This part houses a one-shot release that ties a Mars probe's stand to its lander. The release is a heated sleeve, 13 mm across and 16 mm long, which grows by up to 0.65 mm and snaps the bolt through it. The bolt's head is 7 mm wide and 2.8 mm high; it jumps up and must stay captive. From below, a disc 4 mm thick with an M16 x 0.5 rim closes the housing, flush with the lander's post, which is the datum. Above, the housing fits a bracket's pocket, 21.1 mm wide, whose roof is 32 mm over the datum, 3 mm thick, with a 6.6 mm hole on the axis for an M6 x 10 screw. The sleeve's two leads, already fitted with a plug, go out sideways 8 mm up, through a split grommet 3.2 mm across. It carries 630 N at launch; four a year.

Everything lies on one axis, so it is turned from aluminium bar: 21 mm across and 32 mm high, to fill the bracket's pocket. The sleeve's room is 13.5 x 17 mm. Its mouth is the shoulder that the closing disc is screwed against, so 1 mm always remains for 0.65 mm of growth. An 8 mm bore beyond it leaves 1.7 mm over the bolt's head. The growing sleeve takes up to 0.65 mm of that, so the head has at least 1.05 mm to jump and nowhere to go.

The top 7.5 mm are solid and threaded M6 for a screw through the bracket's roof. The 630 N pass through that thread and the M16 rim, about 9 MPa in the fine thread. A plain lead hole would mean fitting the plug after assembly. A 2 mm slit therefore runs from the bottom edge up to the 3 mm hole, and the leads slide in with the plug left outside.

The part in FreeCAD (millimetres):

```python
"""Lock housing."""

import FreeCAD as App
import Part
from FreeCAD import Vector

LOW_HEAD = (7, 2.8, 2.5)  # DIN 7984 M4: head, height, key
LEAD_IN = 0.4
ACTUATOR_L = 16
ACTUATOR_STROKE = 1
ACTUATOR_ROOM = (13.5, ACTUATOR_L + ACTUATOR_STROKE)  # bore and depth
BOLT_ROOM = (8, ACTUATOR_L + LOW_HEAD[1] + 1.7)  # the parted bolt jumps back, and stays captive
LOCK_D, LOCK_H = 21, 32
LOCK_THREAD = 16
LOCK_FLOOR_T = 4
LOCK_LEAD_Z = 8
LOCK_LEAD_D = 3
LOCK_SLIT = 2  # the actuator's leads slide up it to their hole
RIGHT = Vector(1, 0, 0)

housing = Part.makeCylinder(LOCK_D / 2, LOCK_H)
rims = [e for e in housing.Edges if isinstance(e.Curve, Part.Circle)]
housing = housing.makeChamfer(LEAD_IN, rims)

housing = housing.cut(Part.makeCylinder(LOCK_THREAD / 2, LOCK_FLOOR_T))
for d, depth in (ACTUATOR_ROOM, BOLT_ROOM):
    housing = housing.cut(Part.makeCylinder(d / 2, LOCK_FLOOR_T + depth))
housing = housing.cut(Part.makeCylinder(6 / 2, LOCK_H))  # M6

housing = housing.cut(Part.makeCylinder(LOCK_LEAD_D / 2, LOCK_D, Vector(0, 0, LOCK_LEAD_Z), RIGHT))
housing = housing.cut(Part.makeBox(LOCK_D, LOCK_SLIT, LOCK_LEAD_Z, Vector(0, -LOCK_SLIT / 2, 0)))

result = housing
Part.show(result)
```
